- Keeps a bundle of moving leads off a cast hub at a robot's elbow.
- Radii are from the elbow axis. Levels count outward from the hub's outer face; angles run from forward through up.
- Hub: radius 132, turning with this part.
- Leads: a bundle 26 mm thick with its middle at radius 151. It rolls sideways from level 4 toward the inner side in a U whose start travels between 4° and 210°; the bend reaches 32° further. The cell's limits on the elbow keep the start between 49° and 109°. The clamp that holds it at 0° is 18 mm wide.
- A flat side wall closes the trough at level 18.
- A clamp on the neighbouring link sweeps past at level -122 and further in.
- Only the leads' weight rests here; their jackets must not be cut.
- Yearly need: 60.

Between hub and leads there are 6 mm, from radius 132 to 138. A 2 mm strip at radius 135 to 137 leaves 3 mm to the rough casting and 1 mm to the bundle. Thicker sheet would use up that room for no gain, as the load is slight.

I cut the strip from S235 by laser and roll it to a plain arc. It runs from 10°, clear of the clamp, to 210°, where the start of the U ends its travel: about 475 mm of strip. At that end the bend would stand 32° past the strip, but the cell's limits keep all of it below 141°.

It is 130 mm wide, from the side wall at level 18 to level -112. The leads are thus carried across most of their roll, while the passing clamp still clears the rim by 10 mm. One long edge is welded to the side wall, from outside the trough, so the surface under the leads stays smooth.

The leads roll across the rim at level -112, where an edge left square by the laser can cut their jackets. Before the strip is rolled, I therefore have that rim and both ends rounded to a radius of 1 mm on the leads' side. The two corners between them get the same radius, so that no point is left there. The edge at the side wall stays square for its weld.

CAD program (CadQuery, mm):

```python
"""Trough floor."""

import math
import cadquery as cq

LOOP_CLAMP = 26


def clamp_eye(bore):
    """The eye's middle: from the screw, above the seat."""
    return bore / 2 + 15, bore / 2 + 4


UPPER_HUB_BACK = -250
LOOP_PAD_LEVEL = 134
LOOP_R, LOOP_LEGS = LOOP_PAD_LEVEL + clamp_eye(LOOP_CLAMP)[1], (-254, -111)  # the bundle's middle: from the elbow axis, and the levels of its two legs, here counted inward with the hub's outer face at -250
TROUGH_WALL = 2
TROUGH_HALF = LOOP_CLAMP / 2 + 1
TROUGH_ANGLES = (10, 210)
TROUGH_ROUND = 1  # on the floor's free edges, so that they don't cut the leads' jackets
TROUGH_LEVELS = (-112, UPPER_HUB_BACK - LOOP_LEGS[0] + TROUGH_HALF)  # its rim and its side


def trough_sector(inner, outer, start, end):
    return (
        cq.Workplane("XZ")
        .polyline([(inner, start), (outer, start), (outer, end), (inner, end)])
        .close()
        .revolve(TROUGH_ANGLES[1] - TROUGH_ANGLES[0], (0, 0), (0, 1))
        .rotate((0, 0, 0), (0, 0, 1), TROUGH_ANGLES[0])
    )


inside = LOOP_R - TROUGH_HALF - TROUGH_WALL


def is_free(edge):
    """The rim and both ends under the leads, and the rim's corners; the side wall's edge is welded."""
    reach = max(math.hypot(p.x, p.y) for p in (edge.startPoint(), edge.endPoint()))
    return reach > inside + TROUGH_WALL / 2 and edge.Center().z < TROUGH_LEVELS[1] - 1


band = trough_sector(inside, inside + TROUGH_WALL, *TROUGH_LEVELS)
band = band.edges().filter(is_free).fillet(TROUGH_ROUND)

result = band
```
